Ten lines rise through a robot's waist and must be sealed against welding dust where they leave it. Your piece sits in a round pocket in the turret, as cast, 68 mm across and about 8 mm deep at its shallowest, on a ledge 2 mm wide. It turns with the turret and holds the lines there.

From the pocket's centre, the lines stand at these X, Y and diameters in mm: −10, −14, 16; 9.5, −14, 16; 19, 2, 12; −20.5, 1, 9; −6, 1, 6; 4, 1, 6; −15, 14, 8; −5, 13, 6; 5.5, 14, 9; 16, 15, 6.

Some of the lines carry connectors by then, so they can't be threaded through. Above the pocket there is 40 mm of free height. Make it for 400 robots a year.

One soft block can seal the rough pocket and all ten lines together. I cut it by water jet from 20 mm EPDM sheet, which needs no mould at 400 a year. A laser would char rubber this thick and taper the holes and slits. It stands about 12 mm out of the pocket at the shallowest place, where fingers can grip it.

The block is 71 mm across, so the 68 mm pocket squeezes it by 1.5 mm a side. Each hole has its line's own diameter and a 0.4 mm slit to let the line in sideways. The squeeze shuts the slits and presses the rubber on the lines.

Eight slits run straight outward. Those of the two 6 mm lines in the middle would meet a neighbour that way, so they run at 150° and −30°, between the other holes. At least 3 mm of rubber is left between any two holes.

The model, in CadQuery:

```python
"""Tube plug. Shuts the top of the cable tube round the ten lines, and turns with the turret."""

import math
import cadquery as cq

TUBE_PLUG_D = 68
RUBBER_T = 20
SEAL_SQUEEZE = 1.5
SLIT = 0.4
# Leads: diameter, (x, y) in the tube
WELD, POWER, SIGNAL, FEED = (16, (-10, -14)), (16, (9.5, -14)), (12, (19, 2)), (9, (-20.5, 1))
GAS, AIR = (6, (-6, 1)), (6, (4, 1))
J1_POWER, J1_SIGNAL, J2_POWER, J2_SIGNAL = (8, (-15, 14)), (6, (-5, 13)), (9, (5.5, 14)), (6, (16, 15))
TRUNK, TURRET_LEADS = (WELD, POWER, SIGNAL, FEED, GAS, AIR), (J1_POWER, J1_SIGNAL, J2_POWER, J2_SIGNAL)


def rubber_block(blank, holes):
    """Holes (x, y, diameter, angle) for leads, each slit at its angle to let its lead in; the squeeze shuts the slits."""
    part = blank
    for x, y, d, angle in holes:
        hole = cq.Workplane("XY").center(x, y).circle(d / 2).extrude(RUBBER_T)
        slit = (
            cq.Workplane("XY")
            .box(2 * RUBBER_T, SLIT, RUBBER_T, centered=(False, True, False))
            .rotate((0, 0, 0), (0, 0, 1), angle)
            .translate((x, y, 0))
        )
        part = part.cut(hole).cut(slit)
    return part


holes = [
    (x, y, d, {GAS: 150, AIR: -30}.get((d, (x, y)), math.degrees(math.atan2(y, x))))
    for d, (x, y) in TRUNK + TURRET_LEADS
]

blank = cq.Workplane("XY").circle(TUBE_PLUG_D / 2 + SEAL_SQUEEZE).extrude(RUBBER_T)
result = rubber_block(blank, holes)
```
